Threads and grit from the floor must not reach the toothed belt that drives a sweeper's roller. The belt runs on the outer face of a steel swing arm, between a 48-tooth pulley on the roller's axis and a 16-tooth pulley 206 mm away; its back lies 39.4 mm from the roller's axis. To tension it, the motor slides 3 mm either way along the line between the pulleys, and its screw heads then reach 30 mm from the middle position of its axis. Pulley hubs stand out 25.5 mm from the arm. Two M3 posts, 62 and 164 mm from the roller's axis on the line between the pulleys, end 27 mm above the arm. A wheel's cable gland leaves 32 mm of room above the arm near the roller's axis. 300 a year.

The guard is a closed cup over both pulleys that has to stay light, as it swings with the roller. It is vacuum formed from ABS and 2 mm thick; at 300 a year one simple tool pays, and a folded steel box would need welded corners round the pulleys.

The outline wraps two circles. At the roller end the radius is 44 mm, which leaves 2.6 mm between belt and wall at the closed face. At the motor end it is 32.5 mm, set by the motor's screw heads. The sides open by 3° toward the rim, so the cup leaves its tool, and the outer edge is rounded by 6 mm.

It is 28 mm deep. Clamped on the two posts, its outer face stands 29 mm from the arm, clear of the gland, and the rim stops 1 mm short of the arm, so it can't rock on it. But that gap runs all round, and left open it would let hair and fine sand in to the belt. The arm's designer is therefore asked for a strip of soft foam, glued to the arm under the rim, 4 mm wide and 2 mm thick, which the rim squeezes to 1 mm. If the rim is trimmed 0.5 mm too high or too low, the strip is still squeezed, to 0.5 or 1.5 mm; with a gap of 0.5 mm and a 1 mm strip, a short rim would only just touch the foam. The posts stand between the belt's two runs, and the screws go through plain 3.4 mm holes.

The model, in CadQuery:

```python
"""Belt guard. Shuts belt and pulleys in against the arm.

Drawn with its closed face on z = 0 and its rim up; the arm's outer face is at z = 29.
x runs forward from the sweeper's rear and y up from the floor, so the roller's axis is at (472, 70).
"""

from math import acos, cos, pi, radians, sin
import cadquery as cq

CLEAR = {3: 3.4, 4: 4.5, 5: 5.5, 6: 6.6, 8: 9, 10: 11}  # clearance holes; a hole of the thread's own size is tapped
ROLLER_Y = 472
ROLLER_D = 140
ROLLER_Z = ROLLER_D / 2
BELT_PITCH = 5
BELT_TEETH = 115
SMALL_TEETH = 16
BIG_TEETH = 48
SMALL_R, BIG_R = (teeth * BELT_PITCH / 2 / pi for teeth in (SMALL_TEETH, BIG_TEETH))
BELT_SLACK = BELT_PITCH * BELT_TEETH - pi * (SMALL_R + BIG_R)
BELT_CENTRES, BELT_RISE = (BELT_SLACK + (BELT_SLACK**2 - 8 * (BIG_R - SMALL_R) ** 2) ** 0.5) / 4, 52
MOTOR_Y, MOTOR_Z = ROLLER_Y + BELT_CENTRES * cos(radians(BELT_RISE)), ROLLER_Z + BELT_CENTRES * sin(radians(BELT_RISE))
BELT_GUARD_R = (44, 32.5)
BELT_GUARD_H = 28  # the rim stops 1 short of the arm, and squeezes the foam strip there
BELT_ENDS = [(ROLLER_Y, ROLLER_Z), (MOTOR_Y, MOTOR_Z)]
BELT_GUARD_SCREWS = [(ROLLER_Y + run * cos(radians(BELT_RISE)), ROLLER_Z + run * sin(radians(BELT_RISE))) for run in (62, 164)]
BOX_WALL = 2
BOX_DRAFT = 3
BOX_R = 6


def belt_guard_body(wall=0):
    """The belt guard's outside; it runs on above its rim."""
    lean = acos((BELT_GUARD_R[0] - BELT_GUARD_R[1]) / BELT_CENTRES)

    def spot(end, turn):
        """The point of an end's circle at an angle from the belt's rise."""
        (u, v), r = BELT_ENDS[end], BELT_GUARD_R[end] - wall
        angle = radians(BELT_RISE) + turn
        return u + r * cos(angle), v + r * sin(angle)

    return (
        cq.Workplane("XY", origin=(0, 0, wall))
        .moveTo(*spot(0, -lean))
        .lineTo(*spot(1, -lean))
        .threePointArc(spot(1, 0), spot(1, lean))
        .lineTo(*spot(0, lean))
        .threePointArc(spot(0, pi), spot(0, -lean))
        .close()
        .extrude(BELT_GUARD_H + 5, taper=-BOX_DRAFT)
        .faces("<Z")
        .edges()
        .fillet(BOX_R - wall)
    )


above_rim = cq.Workplane("XY", origin=(ROLLER_Y, ROLLER_Z, BELT_GUARD_H)).box(600, 600, 20, centered=(True, True, False))
screw_holes = (
    cq.Workplane("XY")
    .pushPoints(BELT_GUARD_SCREWS)
    .circle(CLEAR[3] / 2)
    .extrude(2 * BOX_WALL, both=True)
)

guard = belt_guard_body().cut(belt_guard_body(BOX_WALL)).cut(above_rim).cut(screw_holes)

result = guard
```
